Design the shaft that carries and drives one rover wheel. Positions are from the wheel's middle, positive toward the motor. The hub has a 17 mm bore from -47 to 47, with a 5 mm cross pin at 13. Bearings of 17 mm bore sit at -55 to -48 and at 49 to 56. The motor's 10 mm shaft reaches in to 40, with a 3 mm key from 43 to 58, and a collar on it starts at 64. The shaft goes in from the motor's side and must come out again in the field. Peak torque is 25 N m and the wheel carries 270 N. Weight counts. Yearly need: four.

Torque enters at the motor's end and leaves at the pin, so only that half needs full strength. The shaft is turned from stainless 304, which stays free of rust and, greased with anti-seize paste, can be pulled out again.

A 10 mm socket, 26 mm deep, takes the motor's shaft. Round it the 17 mm section sees about 29 MPa in shear, before the keyway. The socket is blind, so the keyway ends in a 4 mm cross hole where its tool runs out.

The outboard half is bored 12 mm for 60 mm, which saves about 54 g. Bending there is 135 N × 52 mm = 7 N m, or 20 MPa. The bore stops short of the pin's hole.

A 21 mm collar, 2 mm thick, stops against the hub and fills the gap to the inboard bearing. The shaft is 16.97 mm where it slides and 17.01 mm in that bearing, where it sits tight.

The model, in CadQuery:

```python
"""Axle."""

import cadquery as cq

RIM_HOLES = 20
RIM_ROW = 13
HUB_D, HUB_L, AXLE_D, AXLE_PLAY, AXLE_PIN = 24, 94, 17, 0.03, 5
AXLE_ENDS, AXLE_COLLAR, SOCKET_DEEP, KEYWAY_L, RUN_OUT = (-55, 63), (21, 2), 26, 21, 4
AXLE_HOLLOW = (12, 60)  # lightens its outboard half, which carries no torque
MOTOR_SHAFT = 10
MOTOR_KEY = 3
KEY_TOP = MOTOR_SHAFT / 2 + 1.4  # keyway to DIN 6885


def turned(*profile):
    """A body of revolution about z from its outline of (radius, height)."""
    return cq.Workplane("XZ").polyline(profile).close().revolve(360, (0, 0, 0), (0, 1, 0))


RIM_HOLE_AT = [(360 * (k + 0.5) / RIM_HOLES, RIM_ROW * (-1) ** k) for k in range(RIM_HOLES)]
PIN_ANGLE, PIN_Z = RIM_HOLE_AT[4]  # in line with two opposite holes of the rim, through which the pin is driven in and out

(low, top), r, seat, s = AXLE_ENDS, (AXLE_D - AXLE_PLAY) / 2, AXLE_D / 2 + 0.005, MOTOR_SHAFT / 2
floor, collar, hub, ring, (hollow, deep) = top - SOCKET_DEEP, AXLE_COLLAR[0] / 2, HUB_L / 2, HUB_L / 2 + AXLE_COLLAR[1], AXLE_HOLLOW

cross_hole = (
    cq.Workplane("YZ", origin=(0, 0, PIN_Z))
    .circle(AXLE_PIN / 2)
    .extrude(HUB_D / 2, both=True)
    .rotate((0, 0, 0), (0, 0, 1), PIN_ANGLE)
)
keyway = cq.Workplane("XY", origin=(0, 0, top - KEYWAY_L)).box(
    KEY_TOP, MOTOR_KEY, KEYWAY_L, centered=(False, True, False)
)
# the keyway's tool runs out here
run_out = cq.Workplane("YZ", origin=(0, 0, top - KEYWAY_L)).circle(RUN_OUT / 2).extrude(AXLE_D)

axle = (
    turned(
        (0, low + deep + 0.3 * hollow), (hollow / 2, low + deep), (hollow / 2, low + 0.4), (hollow / 2 + 0.4, low),
        (r - 0.6, low), (r, low + 0.6), (r, hub), (collar, hub), (collar, ring),
        (seat, ring), (seat, top - 0.6), (seat - 0.6, top), (s + 0.4, top), (s, top - 0.4), (s, floor), (0, floor - 3),
    )
    .cut(cross_hole)
    .cut(keyway)
    .cut(run_out)
)

result = axle
```
